A thruster pod hangs under a boat's hull from this part, and its motor leads, four cores of 4 mm, run up inside. Heights are from the propeller shaft's axis. The pod's socket is 30 mm H7 from 12 to 44 mm; a 6 mm pin enters it from aft at 22 mm and must lock the part. An 8 mm aluminium flange, to be fixed to it with its underside at 202 mm, has a 30.3 mm hole with a flat 13.05 mm aft of centre, which sets the pod's direction. Above it the part passes a 32 mm hole in the hull. The waterline is near 268 mm, and a cable socket with a 19.8 mm spigot closes the top, which should stay above it. Thrust reaches 200 N, in sea water. Make 40 a year.

Leads inside and sea outside call for a tube. I saw it from 30 x 5 mm aluminium 6061-T6, which welds to the flange and is anodised with it. It is 288 mm long, so its top stands at 300 mm, about 32 above the water. The 20 mm bore takes the cores and the cable socket.

The lower 36 mm is turned to 29.95 mm for the pod's socket, with a groove for an O-ring. The pin's hole goes through the aft wall only, leaving the bore free for the leads.

From 202 mm upwards a flat is milled 2 mm deep on the aft side. It turns the flange to its angle, and its lower end stops the flange at the right height.

Thrust gives 200 x 0.202 = 40 N m there, about 21 MPa in the flattened section. Aluminium beside a weld keeps about 100.

The model, in build123d:

```python
"""Strut. z runs up from its foot, 12 mm above the propeller shaft's axis, and y points aft.

POD_Z, THRUSTER_PAD_Z, FLANGE_Z, STRUT_FOOT and STRUT_TOP are heights in the boat, where that axis is at POD_Z.
"""

from build123d import *

THRUSTER_PAD_Z = 500
STRUT_D = 30


def facing(point, z_dir, x_dir=None):
    return Plane(origin=point, z_dir=z_dir, x_dir=x_dir).location


def drill(d, places, depth=500):
    """Holes along the z of each place, to depth on both sides of it."""
    return [(p if isinstance(p, Location) else Location(p)) * Solid.make_cylinder(d / 2, 2 * depth, Plane.XY.offset(-depth)) for p in places]


def turned(outside, bore=None):
    """A round piece from its contour and its bore, both by rising z: (r, z), or (r, z, R) at the end of an arc."""
    def half(contour):
        points = [(0, contour[0][1]), *contour, (0, contour[-1][1])]
        with BuildSketch(Plane.XZ) as section:
            with BuildLine():
                for a, b in zip(points, points[1:] + points[:1]):
                    if a[:2] != b[:2]:
                        RadiusArc(a[:2], b[:2], b[2]) if len(b) > 2 else Line(a[:2], b[:2])
            make_face()
        return section.sketch

    with BuildPart() as piece:
        revolve(half(outside), Axis.Z)
        if bore:
            revolve(half(bore), Axis.Z, mode=Mode.SUBTRACT)
    return piece.part


def ring(outer, inner, height, z=0):
    return turned([(outer / 2, z), (outer / 2, z + height)], [(inner / 2, z), (inner / 2, z + height)])


POD_Z = 290
POD_R = 48
SOCKET_FLOOR = 12
STRUT_PIN, STRUT_PIN_X = (6, 45), 22  # driven from the dry side; with the flat in the flange it sets the line of thrust
STRUT_WALL, STRUT_FOOT, STRUT_TOP, STRUT_FLAT = 5, POD_Z + SOCKET_FLOOR, 590, 13
SPIGOT_GROOVE = (13.4, 20, 22.7)
FLANGE_T = 8
FLANGE_Z = THRUSTER_PAD_Z - FLANGE_T


def groove(spec, beyond):
    r, start, end = spec
    return ring(2 * max(r, beyond), 2 * min(r, beyond), end - start, start)


STRUT_LENGTH = STRUT_TOP - STRUT_FOOT
SPIGOT_R, SPIGOT_END = STRUT_D / 2 - 0.025, POD_R - SOCKET_FLOOR
STRUT_OUTSIDE = [(SPIGOT_R - 1, 0), (SPIGOT_R, 1), (SPIGOT_R, SPIGOT_END), (STRUT_D / 2, SPIGOT_END + 1), (STRUT_D / 2, STRUT_LENGTH)]
STRUT_PIN_HOLE = facing((0, STRUT_D / 2, STRUT_PIN_X - SOCKET_FLOOR), (0, 1, 0))

with BuildPart() as strut:
    add(turned(STRUT_OUTSIDE, [(STRUT_D / 2 - STRUT_WALL, 0), (STRUT_D / 2 - STRUT_WALL, STRUT_LENGTH)]))
    add(groove(SPIGOT_GROOVE, STRUT_D), mode=Mode.SUBTRACT)
    add(drill(STRUT_PIN[0], [STRUT_PIN_HOLE], STRUT_D / 2), mode=Mode.SUBTRACT)
    with Locations((0, STRUT_FLAT, FLANGE_Z - STRUT_FOOT)):
        Box(STRUT_D, STRUT_D, STRUT_LENGTH, align=(Align.CENTER, Align.MIN, Align.MIN), mode=Mode.SUBTRACT)  # the flange stops on the end of this flat

result = strut.part
```
